Two of a mini quadcopter's four rotors turn anticlockwise, seen from above. Design their propeller.

It goes on a plain 1.0 mm motor shaft that stands 5 mm out of the motor's flat top, and must not rub on that top. The motor gives 2.0 mN m lasting and 3.0 peak. Loaded, the craft weighs 110 g, so each rotor has to lift 27.5 g in hover within the lasting torque, at about 20,000 rpm.

The next rotor's axis is 70 mm away and carries a propeller of the same diameter. A guard rail stands at radius 36.7.

Pupils hit things with it. A teacher then pulls it off by hand, while the motor, held in its seat with about 75 N, must stay where it is. Halls may be damp. Quantity: 6,000 a year.

A 70 mm pitch between rotors allows 65 mm across with 5 mm between discs. I estimate 36 g for 2.5 mN m, so hover takes 2.5 × 27.5/36 = 1.91 mN m, just inside the lasting torque.

The two blades are widest, 8 mm, at radius 12.5. Their pitch falls from 36° at the root to 22° at the tip, and they thin from 1.5 to 0.7 mm. Nylon (PA6) bends in a strike where a brittle plastic would snap. The mould parts along the blade edges, which keep a 0.5 mm land for it.

The blind bore is 4.4 mm deep, so the shaft's tip sets a 0.6 mm gap over the motor. Only the last 2.5 mm grips fully, at 0.95 mm (0.91 to 0.97), after a lead-in. At 0.95 mm, pulling off should take some 35 N, about half of what holds the motor. The same friction carries 35 × 0.5 = 17.5 mN m; the grip in damp, warm nylon is lower and needs a test. So does the tight end: in proportion to the press, a 0.91 mm bore takes 35 × 0.09/0.05 = 63 N, only 12 N less than holds the motor, and nylon still dry from the mould is stiffer and grips harder. If a dry propeller with that bore draws the motor out, the lower limit must rise.

CAD program (build123d, mm):

```python
"""Propeller CCW. The hub's foot lies at z = 0, 0.6 mm above the motor's flat top, and z points up. MOTOR_TOP and PROP_Z are heights on the craft; only their difference counts here."""

import functools
from math import cos, radians, sin, tan
from build123d import *

DRAFT = 1
RIB_DRAFT = 0.6
MOTOR_TOP = 33
SHAFT_D, SHAFT_OUT = 1, 5
PROP_Z, HUB_D, HUB_H, HUB_WAIST, DOME_Z, DIMPLE_D = 33.6, 4.6, 7.7, 2, 5, 1.4
SHAFT_PRESS = 0.05
SHAFT_GRIP = 2.5
BLADE = [(1.2, 3, 0, 3.4, 36, 1.5), (3, 4, 0, 3.4, 34, 1.3), (5.5, 6, 0, 3.5, 31, 1.1), (9, 7.5, 0.2, 3.6, 28, 1), (12.5, 8, 0.4, 3.6, 26, 0.95),
         (16, 7.5, 0.7, 3.7, 25, 0.9), (21.5, 6, 1.2, 3.6, 24, 0.85), (27, 4.2, 1.3, 3.3, 23, 0.8), (30.5, 3.1, 1.1, 3.1, 22, 0.75), (32.5, 1.3, 0.4, 2.7, 22, 0.7)]
BLADE_LAND, CAMBER = 0.5, 0.04


def lean(height, angle=DRAFT):
    return height * tan(radians(angle))


def profile(points, plane=Plane.XZ):
    """A closed outline, ready to revolve or extrude."""
    with BuildSketch(plane) as outline:
        with BuildLine():
            Polyline(*points, close=True)
        make_face()
    return outline.sketch


def turned(points):
    """A solid of revolution about z, from its (radius, z) outline."""
    with BuildPart() as solid:
        revolve(profile(points), Axis.Z)
    return solid.part


def pin(z0, z1, d, angle=RIB_DRAFT):
    """A drafted round post or hole: d across at z1, growing toward z0."""
    return turned([(0, z0), (d / 2 + lean(abs(z1 - z0), angle), z0), (d / 2, z1), (0, z1)])


def mean_line(row):
    """Trailing edge, middle and leading edge of a blade's section."""
    _, chord, shift, height, pitch, _ = row
    across, up = chord / 2 * cos(radians(pitch)), chord / 2 * sin(radians(pitch))
    return Vector(shift - across, height - up), Vector(shift, height + CAMBER * chord), Vector(shift + across, height + up)


@functools.cache
def make_propeller_ccw():
    hub = HUB_D / 2
    with BuildPart() as propeller:
        for row in BLADE:
            tail, middle, nose = mean_line(row)
            land, half = Vector(0, BLADE_LAND / 2), Vector(0, row[5] / 2 / cos(radians(row[4])))
            with BuildSketch(Plane.YZ.offset(row[0])):
                with BuildLine():
                    Spline(tail + land, middle + half, nose + land)
                    Line(nose + land, nose - land)
                    Spline(nose - land, middle - half, tail - land)
                    Line(tail - land, tail + land)
                make_face()
        blade = loft()
        add(blade, rotation=(0, 0, 180))

        # domed hub with its dimple
        with BuildSketch(Plane.YZ):
            with BuildLine():
                Polyline((0, HUB_H), (0, 0), (hub - 0.25, 0), (hub, HUB_WAIST), (hub - lean(DOME_Z - HUB_WAIST), DOME_Z))
                ThreePointArc((hub - lean(DOME_Z - HUB_WAIST), DOME_Z), (hub - 0.35, HUB_H - 1.2), (hub / 2, HUB_H))
                Line((hub / 2, HUB_H), (0, HUB_H))
            make_face()
        revolve(axis=Axis.Z)
        add(pin(HUB_H, HUB_H - 1.8, DIMPLE_D, 3), mode=Mode.SUBTRACT)

        # blind bore for the 1 mm motor shaft: a long lead-in, then the grip; the shaft's tip sets the gap over the motor
        bore, depth = (SHAFT_D - SHAFT_PRESS) / 2, MOTOR_TOP + SHAFT_OUT - PROP_Z
        add(turned([(0, 0), (bore + 0.3, 0), (bore + 0.08, 0.4), (bore, depth - SHAFT_GRIP), (bore, depth), (0, depth)]), mode=Mode.SUBTRACT)
    return propeller.part


result = make_propeller_ccw()
```
